Two parallel shafts, one driven and one idling, grip a film sheet by its borders in an instant camera, so 600,000 shafts a year are needed, preferably all alike. Along the axis from the middle, bearing blocks with 3.15 mm bores stand at ±54.7 to ±59.1 mm. The driven shaft carries two brass wheels, 5.95 mm outside, 3.5 mm bore and 4.4 mm wide, the other two rubber tyres, 3.2 mm bore and 4 mm wide; all start at ±50.1 mm and go on from the ends. A gear with a 3.05 mm bore, 2.55 mm across its flat, sits at 59.7 to 62.4 mm on one end and brings up to 60 N mm, with a tooth force of 21 N. Each wheel or tyre is pressed with up to 10 N, and a pod 0.7 mm thick must pass between the shafts untouched.

Wheels and tyres have to slide over the journals and then sit tight, so the diameters rise in steps: 3 mm journals, 3.52 mm seats and a 4.2 mm middle. The seats hold the brass wheels with 0.02 mm of interference and stretch the tyres. The shoulders at ±50.1 mm set their places.

The 4.2 mm middle lies 0.87 mm below the wheels' rims, so it stays clear of the pod. The journal beside the gear is loaded most: 21 N acting 4.15 mm from the block's middle gives 87/2.65 = 33 MPa in bending, which the steel bears easily.

One end runs on to 62.4 mm with a flat, 2.5 mm across, for the gear. The idling shaft keeps this end unused, so one turning job serves both. The ends have 0.2 mm chamfers for threading on the parts.

I turn it from free-machining stainless 303, which needs no plating. Nothing on it is ground.

CAD program (FreeCAD, mm):

```python
"""Feed shaft."""

import FreeCAD as App
import Part
from FreeCAD import Vector

ROLLER_X = 54.5
JOURNAL_D = 3
JOURNAL_FLAT = 2.5
END_CHAMFER = 0.2
WHEEL_W = 4.4
FEED_D = 4.2
SEAT_D = 3.5
SEAT_X = ROLLER_X - WHEEL_W
SEAT_TIGHT = 0.02
BLOCK_X = (54.7, 57.6, 59.1)
GEAR_X = 59.7
GEAR_W = 2.7


def shaft(steps, geared):
    """`steps`: diameter and half length, from the journals inward. Each end in `geared` (1 or -1) stands out, with a flat."""
    low, high = (s * (GEAR_X + GEAR_W if s in geared else BLOCK_X[2]) for s in (-1, 1))
    part = Part.makeCylinder(JOURNAL_D / 2, high - low, Vector(0, 0, low))
    ends = [e for e in part.Edges if isinstance(e.Curve, Part.Circle)]
    part = part.makeChamfer(END_CHAMFER, ends)
    for d, x in steps:
        part = part.fuse(Part.makeCylinder(d / 2, 2 * x, Vector(0, 0, -x)))
    for s in geared:
        flat = Part.makeBox(
            JOURNAL_D,
            JOURNAL_D,
            GEAR_W,
            Vector(-JOURNAL_D / 2, JOURNAL_FLAT - JOURNAL_D / 2, s * (GEAR_X + GEAR_W / 2) - GEAR_W / 2),
        )
        part = part.cut(flat)
    return part.removeSplitter()


FEED_SHAPE = [(SEAT_D + SEAT_TIGHT, ROLLER_X), (FEED_D, SEAT_X)], (1,)  # wheels and tyres pass the journals freely, and stop at a shoulder

result = shaft(*FEED_SHAPE)
Part.show(result)
```
